- Removable front cover of a lift tower, with two servo drives behind it that need cooling air.
- Datum: the tower's centre line and the floor.
- Opening in the tower's 8 mm wall: 374 mm wide, from 620 to 877 mm high.
- Room on the wall: screw heads begin 223 mm either side of the centre, and others at 921 mm height.
- A guard plate stands 40 mm in front. Four of its M5 posts are fixed to this cover, at ±72 mm and at heights of 670 and 790 mm.
- Behind the cover, 21 mm from its back, hangs the lift's energy chain, from 8 mm on one side of the centre to 135 mm on the other. Its loop rises and falls by 175 mm with the lift, and has no guard of its own.
- Must be easy to see, and be taken off for service by one person.
- 60 a year, indoors.

A flat 2 mm sheet is light enough for one hand and takes a single laser cut. At 424 × 301 mm it laps the opening by about 25 mm at the sides and 22 mm above and below, and stays 11 mm clear of the screw heads beside it. Eight M5 screws round the edge hold it flat, so the thin sheet doesn't rattle.

For the air there are twenty-four slots of 108 × 8 mm in two columns, some 20,400 mm² in all. They lie in pairs, 7 mm above and below centre lines that are spaced at 40 mm, which leaves bands of 18 mm between the pairs. The guard's posts stand in the middle of those bands, where the sheet is whole.

The slots are narrow because the energy chain has no guard of its own: its loop passes 21 mm behind them and could trap a finger against their edges. Twelve slots of 15 mm would pass nearly as much air with half the cuts, but ISO 13857 asks for 120 mm behind a slot of that width, 99 mm more than there is. Behind a slot of 8 mm it asks for only 20 mm. Mild steel takes the orange paint that makes the cover stand out.

The part in CadQuery (millimetres):

```python
"""Hatch."""

import cadquery as cq

THIN = 2
COLUMN_Y = (-22, 150)
FRONT_T = 8
FRONT_Y = COLUMN_Y[0] - FRONT_T
HATCH_X, HATCH_Z, HATCH_SLOT_Z, HATCH_SLOT_PITCH = 212, (598, 899), 650, 40
GUARD_POST_AT = (72, (670, 790, 928))
CLEARANCE = {3: 3.4, 4: 4.5, 5: 5.5, 6: 6.6, 8: 9, 10: 11, 12: 13.5, 16: 17.5}


def pm(size, about=0):
    """Two places, evenly to both sides."""
    return about - size, about + size


HATCH_MID_Z = sum(HATCH_Z) / 2
HATCH_SCREWS = [
    (x, z)
    for x in (*pm(HATCH_X - 10), 0)
    for z in (HATCH_Z[0] + 10, HATCH_MID_Z, HATCH_Z[1] - 10)
    if x or z != HATCH_MID_Z
]
HATCH_STUDS = [(x, z) for x in pm(GUARD_POST_AT[0]) for z in GUARD_POST_AT[1] if z < HATCH_Z[1]]
SLOTS = [(x, z) for x in pm(87) for k in range(6) for z in pm(7, HATCH_SLOT_Z + HATCH_SLOT_PITCH * k)]

front = cq.Workplane("XZ", origin=(0, FRONT_Y, 0))

hatch = (
    front.center(0, HATCH_MID_Z)
    .rect(2 * HATCH_X, HATCH_Z[1] - HATCH_Z[0])
    .extrude(THIN)
    .edges("|Y")
    .fillet(4)
)
slots = front.pushPoints(SLOTS).slot2D(108, 8).extrude(THIN)  # no wider: the chain moves 21 behind them
holes = front.pushPoints(HATCH_SCREWS + HATCH_STUDS).circle(CLEARANCE[5] / 2).extrude(THIN)

result = hatch.cut(slots).cut(holes)
```
